- Covers the outer side of a powered thumb's drive; seen and touched all day.
- Datum: the thumb's root axis and its mid-plane. x toward the pad, z up (mm).
- It meets a matching half at the mid-plane, from z 22 upward. That half has a single screw of its own, at x 8.5, z 28, and this one must keep it from turning.
- The frame inside has one M1.6 thread at x 8.5, z 32.7, on a boss 5.3 from the mid-plane. The frame's edge toward the pad lies at x 14.
- A silicone cuff is stretched round the lower end and must not slip off.
- As the thumb straightens, a lever sinks into the open top; its screw heads reach 5.6 from the mid-plane.
- It carries hand pressure and knocks, no drive load.
- 500 a year.

This is a thin, sculpted shell, so it is investment cast in A356 with a 1.2 mm wall, then gilded. Milling it from solid would cut away nearly all of the block.

The outside stands 7.8 mm from the mid-plane, so the inner wall is 6.6 mm away and the lever's screw heads pass. The corners are full, because the lever needs the room there too. The upper edge slopes down toward the pad and is rounded to 0.6 mm.

One countersunk screw holds it on a boss, and a single screw would let it turn. Two ribs, 2.5 mm wide, therefore stand 0.2 mm off the frame's edge, which holds this half to about 1°. They also reach 1.5 mm into the other half, but alone they don't lock it: the lower one stands 0.3 mm off that half's wall and reaches only 5 mm below its screw, so that half could turn 3.5° against this one, or up to 1.5 mm at the upper edge, and nearly 6° once this half has given its 0.2 mm too. A longer rib can't cure that, as those 0.2 mm alone are worth 2.3° there. So this half has a third lug, rooted in its wall away from the pad: z 42 to 44.5, x -0.5 to 0.5, and 1.5 mm into the other half. It stands 0.3 mm off that half's wall, up to 16.5 mm above its screw, which leaves about 1°, or 2° with this half's own play. The drive's link comes no nearer than x 1.1 there and stays clear.

A bead round the bottom, 0.7 mm high and 1.4 mm wide, hooks the cuff.

The model, in CadQuery:

```python
"""Outer thumb housing."""

import math
import cadquery as cq

SINK = {1.6: 3.6, 2: 4.4, 2.5: 5.5, 3: 6.3}  # ISO 15065
RUN = 0.04
NUT_PIN = (9.2, -4.3)
SCREW_F = 4
BLOCK_R = 5.3
LEVER_PIN = (3.5, 62.6)
CASE_SCREW = (8.5, 32.7)
ROOT_HALF = 5.3
CAST_PLAY = 0.2
CASE_RIBS, CASE_RIB_W, CASE_LUG, CASE_LUG_T = (23, 42), 2.5, 1.5, 1
BEAD_HEIGHT, BEAD_W = 0.7, 1.4  # the cuff's lip hooks over this bead
CASE_Y = (-7.8, 9.3)  # the lever and its screws sink into the full corners of the mouth as the thumb straightens
CASE = [(22, -2.1, 17.4, *CASE_Y, (5, 3)), (34, -1.9, 17.3, *CASE_Y, (5, 2.7)), (45, -2, 17.8, *CASE_Y, (5, 3)), (56, -2.3, 18.8, *CASE_Y, (5, 6))]
CASE_WALL, CASE_SEAT, CASE_EDGE = 1.2, ROOT_HALF, [(-5, 54), (21, 47.6)]
CASE_BLEND = 0.6


def loft_section(z, x0, x1, y0, y1, n, mid=0, lower=False):
    """The outline across Z at z: x0 to x1 wide at height mid, y0 to y1 high. n: (above, below), 2 an ellipse, 3 full, 6 nearly square. lower gives only what lies below mid."""
    x, half, edges = (x0 + x1) / 2, (x1 - x0) / 2, []
    for high, power in zip((y1 - mid, y0 - mid), n):
        fine = []
        for k in range(401):
            t = k * math.pi / 400
            rise = abs(math.sin(t)) ** (2 / power) if 0 < k < 400 else 0
            fine.append(cq.Vector(x + half * math.copysign(abs(math.cos(t)) ** (2 / power), math.cos(t)), mid + high * rise, z))
        run = [0.0]
        for a, b in zip(fine, fine[1:]):
            run.append(run[-1] + (b - a).Length)
        points, i = [fine[0]], 0
        for k in range(1, 12):
            s = run[-1] * k / 12
            while run[i + 1] <= s:
                i += 1
            points.append(fine[i] + (fine[i + 1] - fine[i]) * ((s - run[i]) / (run[i + 1] - run[i])))
        points.append(fine[-1])
        ways = [cq.Vector(0, way * high, 0).normalized() * (run[-1] / 12) for way in (1, -1)]
        edges.append(cq.Edge.makeSpline(points, tangents=ways, parameters=list(range(13)), scale=False))
    if lower:
        edges = [edges[1], cq.Edge.makeLine(cq.Vector(x0, mid, z), cq.Vector(x1, mid, z))]
    return cq.Wire.assembleEdges(edges)


def even(rows):
    """Rows at even steps, on curves that pass through the given ones and never overshoot them: a loft through uneven sections bulges."""
    flat = [(*r[:5], *r[5]) for r in rows]
    steps = [math.hypot(b[0] - a[0], max(abs(v - u) for u, v in zip(a[1:5], b[1:5]))) for a, b in zip(flat, flat[1:])]
    rates = [[(v - u) / h for u, v in zip(a, b)] for a, b, h in zip(flat, flat[1:], steps)]
    slopes = [rates[0], *([2 * p * q / (p + q) if p * q > 0 else 0 for p, q in zip(a, b)] for a, b in zip(rates, rates[1:])), rates[-1]]
    out, count = [], 30
    for i in range(count):
        s, k = i * sum(steps) / (count - 1), 0
        while k < len(steps) - 1 and s > steps[k]:
            s, k = s - steps[k], k + 1
        t, h = s / steps[k], steps[k]
        r = [(1 + 2 * t) * (1 - t) ** 2 * a + t * (1 - t) ** 2 * h * p + t * t * (3 - 2 * t) * b + t * t * (t - 1) * h * q for a, b, p, q in zip(flat[k], flat[k + 1], slopes[k], slopes[k + 1])]
        out.append((*r[:5], (r[5], r[6])))
    return out


def thumb_case(wall=0.0, lower=False):
    """A smooth solid along Z through the rows of CASE. With wall: the room inside, which runs 1 past both ends, and 1 past the middle if only the lower half is asked."""
    rows = CASE
    if wall:
        rows = []
        for k, r in enumerate(CASE):
            a, b = CASE[max(k - 1, 0)], CASE[min(k + 1, len(CASE) - 1)]
            sides = [r[i] + wall * math.hypot(1, (b[i] - a[i]) / (b[0] - a[0])) * (1 if i % 2 else -1) for i in range(1, 5)]
            rows.append((r[0], *sides, r[5]))
        rows[0] = (rows[0][0] - 1, *rows[0][1:])
        rows[-1] = (rows[-1][0] + 1, *rows[-1][1:])
    mid = 1 if wall and lower else 0
    return cq.Workplane(obj=cq.Solid.makeLoft([loft_section(*r, mid, lower) for r in even(rows)]))


def block(x0, x1, y0, y1, z):
    return cq.Workplane("XY", origin=(x0, y0, z)).box(x1 - x0, y1 - y0, CASE_RIB_W, centered=False)


def case_room():
    """The hollow of a housing half, round the boss that sits on the frame."""
    seat = CASE_SEAT + RUN
    boss = cq.Workplane("XZ", origin=(0, -seat, 0)).moveTo(*CASE_SCREW).circle(2).extrude(12 - seat)
    return thumb_case(CASE_WALL, lower=True).cut(boss)


def case_ribs():
    """Two ribs of the outer half stand CAST_PLAY off the frame and reach into the inner half, to limit how far each half turns on its screw.
    A third lug, in the wall away from the pad, stops the inner half where the lower rib is too near that half's screw."""
    back = LEVER_PIN[0] + NUT_PIN[0] - SCREW_F + BLOCK_R + CAST_PLAY
    ribs = cq.Workplane("XY")
    for z, row in zip(CASE_RIBS, CASE[::2]):
        ribs = ribs.add(
            block(back, row[2] - CASE_WALL - 1.5 * CAST_PLAY, 0, CASE_LUG, z)
            .union(block(back, row[2], row[3], 0, z))
        )
    z, row = CASE_RIBS[1], CASE[2]
    face = row[1] + CASE_WALL + 1.5 * CAST_PLAY
    ribs = ribs.add(
        block(face, face + CASE_LUG_T, 0, CASE_LUG, z)
        .union(block(row[1], face + CASE_LUG_T, row[3], 0, z))  # its root runs down to the outer wall, so that the wax leaves its mould
    )
    return ribs.combine().intersect(thumb_case(CASE_WALL / 3))


def thumb_housing_casting():
    (z, x0, x1, y0, y1, fullness), h = CASE[0], BEAD_HEIGHT
    bead = loft_section(z, x0 - h, x1 + h, y0 - h, y1 + h, fullness, lower=True)
    over_case = (
        cq.Workplane("XZ")
        .polyline([*CASE_EDGE, (CASE_EDGE[1][0], 62), (CASE_EDGE[0][0], 62)])
        .close()
        .extrude(12, both=True)
    )
    half = (
        cq.Workplane(obj=cq.Solid.extrudeLinear(bead, [], cq.Vector(0, 0, BEAD_W)))
        .union(thumb_case(lower=True))
        .cut(over_case)
    )
    half = half.faces(">Z").edges().sort(lambda e: e.Length())[-1].fillet(CASE_BLEND)
    return half.cut(case_room()).union(case_ribs())


# Clearance and seat for an ISO 7046 screw
d = 1.6
seat = cq.Workplane("XZ", origin=(0, CASE_Y[0] + 0.1, 0))
half = (
    thumb_housing_casting()
    .copyWorkplane(seat)
    .pushPoints([CASE_SCREW])
    .cskHole(d + 0.2, SINK[d], 90, depth=4)
    .cut(seat.moveTo(*CASE_SCREW).circle(SINK[d] / 2).extrude(1))
)

result = half
```
